- Keeps two stacked battery pouches apart inside a drone's battery case.
- Pouches: 32 mm wide, 56 mm long, stuck to the case's floor and roof. The gap between them widens from 1.15 mm at the front to 2.3 mm at the rear.
- A temperature sensor lies in the gap within 14 mm of the rear end, toward one side. Keep clear of it.
- The pouches swell slowly with age and must have somewhere to go; hard points could damage them.
- It must stay in place under vibration.
- Production: 30,000 a year.

Pouches that swell need a spacer that gives way, so this is foam, with adhesive to keep it in place. It is a flat shape, cut on a steel-rule die.

I put it at mid-length, where the gap is about 1.7 mm. Cut 2.5 mm thick, it is squeezed by roughly a third: enough to press both pouches against the case, with travel left for swelling. It measures 26 x 12 mm. That supports most of the width, while the rest of the gap stays empty for the pouches to grow into. Its rear edge is 22 mm from the pouches' end, well clear of the sensor. The corners are rounded.

The model, in build123d:

```python
"""Cell pad."""

import math
from build123d import *

CELL_PAD_T = 2.5


def tan(degrees):
    return math.tan(math.radians(degrees))


def oblong(x0, x1, y0, y1, r=0):
    return [(x0, y0, r), (x1, y0, r), (x1, y1, r), (x0, y1, r)]


def inset(corners, by):
    """The outline with each side moved inward."""
    points = [Vector(c[0], c[1]) for c in corners]
    way = math.copysign(1, sum(a.cross(b).Z for a, b in zip(points, points[1:] + points[:1])))
    moved = []
    for k, p in enumerate(points):
        a, b = (p - points[k - 1]).normalized(), (points[(k + 1) % len(points)] - p).normalized()
        q = p + Vector(-a.Y - b.Y, a.X + b.X) * (way * by / (1 + a.dot(b)))
        ease = corners[k][2] if len(corners[k]) > 2 else 0
        moved.append((q.X, q.Y, ease and max(ease - by * way * a.cross(b).Z / (1 + a.dot(b)), 0.25)))
    return moved


def outline(corners, axis="z", at=0.0, flowing=False):
    """A closed wire square to the axis. Corners are (u, v, ease): each is rounded from that far before it to that far after it."""
    place = {"x": lambda u, v: Vector(at, u, v), "y": lambda u, v: Vector(u, at, v), "z": lambda u, v: Vector(u, v, at)}[axis]
    points, ends, edges = [place(*c[:2]) for c in corners], [], []
    for k, p in enumerate(points):
        a, b = points[k - 1] - p, points[(k + 1) % len(points)] - p
        ease = corners[k][2] if len(corners[k]) > 2 else 0
        before, after = min(ease, 0.45 * a.length), min(ease, 0.45 * b.length)
        if not flowing:
            before = after = min(before, after)
        ends.append((p + a.normalized() * before, p, p + b.normalized() * after))
    for (start, p, end), (following, *_) in zip(ends, ends[1:] + ends[:1]):
        if (end - start).length > 1e-6:
            edges.append(Edge.make_bezier(start, p, end) if flowing else Edge.make_tangent_arc(start, p - start, end))
        edges.append(Edge.make_line(end, following))
    return Wire(edges)


def slab(corners, start, end, draft=0.0, axis="z"):
    """The outline drawn out along the axis, narrowing from start to end by the draft."""
    first = outline(corners, axis, start)
    if draft:
        return Solid.make_loft([first, outline(inset(corners, abs(end - start) * tan(draft)), axis, end)], ruled=True)
    return Solid.extrude(Face(first), Vector(*((end - start) * (axis == name) for name in "xyz")))


CELL_PAD_OUTLINE = oblong(-13, 13, -6, 6, 1.5)

with BuildPart() as pad:
    add(slab(CELL_PAD_OUTLINE, 0, CELL_PAD_T))

result = pad.part
```
